We need an enclosure for the emergency stop button on a crawling scanner, 40 a year. It stands on a flat base plate, which closes it from below with M3 screws. The base is held down by M5 screws whose heads begin 29 mm to each side of the middle. The beam underneath is 50.8 mm wide from front to rear.

The button has a 16 mm bushing for a panel of about 3 mm. Behind the panel's outer face its contact block reaches 23 mm deep and is 16 mm across. A six-pole M8 x 1 panel socket enters from the rear, and its threaded end is 7 mm long. Six thin wires join the two. Keep the top within 40 mm of the base, to leave headroom for the button.

People hit the button with a fist, say 200 N, and it stands in the rain.

Depth comes first. The contact block needs 23 mm, and a height of 30 mm leaves 7 mm under it for the wires. The plan is 52 x 50 mm, which stays 3 mm clear of the base screws on each side and within the beam's width.

I mill it from a block of 6061 as one piece, open only at the bottom. Apart from the holes for button and socket, the only seam is then the flat one on the base. It is hard anodised black, and the whole top face is then painted yellow before the button goes in. Black alone would be wrong behind an emergency stop: ISO 13850 asks for a yellow ground behind the red button, so that it is found at once. The button's hole is plugged during painting, as the bushing has only 0.1 mm of play all round.

The top is 3 mm thick with a 16.2 mm hole. Under the button's 22 mm collar a 200 N blow makes only 200/(π x 22 x 3) = 1 MPa of shear. The walls are 3.5 mm, enough for the M8 thread. That port sits low, at z = 10, where its wires have room below the panel.

Inside, the corners are cut off at 45 degrees. The metal left there takes four M3 threads, 8.5 mm deep.

CAD program (build123d, mm):

```python
"""Stop box."""

from math import radians, tan
from build123d import *

PITCH = {2.5: 0.45, 3: 0.5, 4: 0.7, 5: 0.8, 6: 1.0, 8: 1.25}  # ISO metric coarse
M8_FINE = (8, 1.0)


def both(*points):
    """Each point and its mirror image across the middle line."""
    return [(side * p[0], *p[1:]) for p in points for side in (1, -1)]


STOP_HALF = (26, 25)
STOP_H = 30
STOP_WALL = 3.5
STOP_BOX_SCREWS = both((21.5, 20.5), (21.5, -20.5))
STOP_PORT = (-3, 10)
BUTTON_HOLE = 16.2
NY = (0, -1, 0)
PZ = (0, 0, 1)
NZ = (0, 0, -1)


def at(point, way=PZ, x=None):
    return Location(Plane(origin=point, z_dir=way, x_dir=x))


def on_y(y, points):
    return [(p[0], y, p[1]) for p in points]


def on_z(z, points):
    return [(p[0], p[1], z) for p in points]


def outline(corners):
    """A polygon through (u, v) or (u, v, corner radius)."""
    if sum(a[0] * b[1] - b[0] * a[1] for a, b in zip(corners, corners[1:] + corners[:1])) < 0:
        corners = corners[::-1]
    with BuildSketch() as sketch:
        Polygon(*[c[:2] for c in corners], align=None)
        for u, v, radius in (c for c in corners if len(c) > 2 and c[2]):
            fillet(sketch.vertices().sort_by_distance((u, v, 0))[0], radius)
    return sketch.sketch


def symmetric(half):
    return outline(half + [(-c[0], *c[1:]) for c in reversed(half)])


def oblong(u0, u1, v0, v1, radius=0):
    return outline([(u0, v0, radius), (u1, v0, radius), (u1, v1, radius), (u0, v1, radius)])


def pad(sketch, start, end, along="Z", mode=Mode.ADD):
    """Extrudes a sketch along an axis. Its u, v are y, z along X; x, z along Y; x, y along Z."""
    plane = {"X": Plane.YZ.offset(start), "Y": Plane.XZ.offset(-end), "Z": Plane.XY.offset(start)}[along]
    extrude(sketch.moved(plane.location), amount=end - start, dir=plane.z_dir, mode=mode)


def pocket(sketch, start, end, along="Z"):
    pad(sketch, start, end, along, Mode.SUBTRACT)


def sink(profile, spots, way):
    """Cuts a round hole, given as (radius, depth) points, at each spot of a face that looks along way."""
    rim = Wire.make_polygon([(0, 0, 0), *((r, 0, -depth) for r, depth in profile), *([(0, 0, -profile[-1][1])] if profile[-1][0] else [])])
    cutter = Solid.revolve(Face(rim), 360, Axis.Z)
    add([cutter.moved(at(spot, way)) for spot in spots], mode=Mode.SUBTRACT)


def drill_end(d, depth):
    return [(d / 2, depth), (0, depth + d / 2 / tan(radians(59)))]


def drilled(spots, way, d, depth, blind=False):
    sink([(d / 2, 0), *(drill_end(d, depth) if blind else [(d / 2, depth)])], spots, way)


def tapped(spots, way, m, depth):
    """A blind thread; its core hole goes three pitches deeper."""
    core = m - PITCH[m]
    sink([(m / 2, 0), (m / 2, depth), (core / 2, depth), *drill_end(core, depth + 3 * PITCH[m])], spots, way)


def rim_of(piece, axis, end=-1):
    """The outer edges of the piece's last flat face along an axis."""
    return piece.faces().filter_by(axis).sort_by(axis)[end].outer_wire().edges()


(x, y), inner = STOP_HALF, (STOP_HALF[0] - STOP_WALL, STOP_HALF[1] - STOP_WALL)
with BuildPart() as box:
    pad(oblong(-x, x, -y, y, 4), 0, STOP_H)
    fillet(rim_of(box, Axis.Z), 2)
    pocket(symmetric([(inner[0] - 9, inner[1], 5.5), (inner[0], inner[1] - 9, 5.5), (inner[0], 9 - inner[1], 5.5), (inner[0] - 9, -inner[1], 5.5)]), 0,
           STOP_H - 3)
    drilled([(0, 0, STOP_H)], PZ, BUTTON_HOLE, 3)  # plugged while the top face is painted yellow
    drilled(on_y(-y, [STOP_PORT]), NY, M8_FINE[0], STOP_WALL)  # M8 x 1 socket
    tapped(on_z(0, STOP_BOX_SCREWS), NZ, 3, 8.5)

result = box.part
```
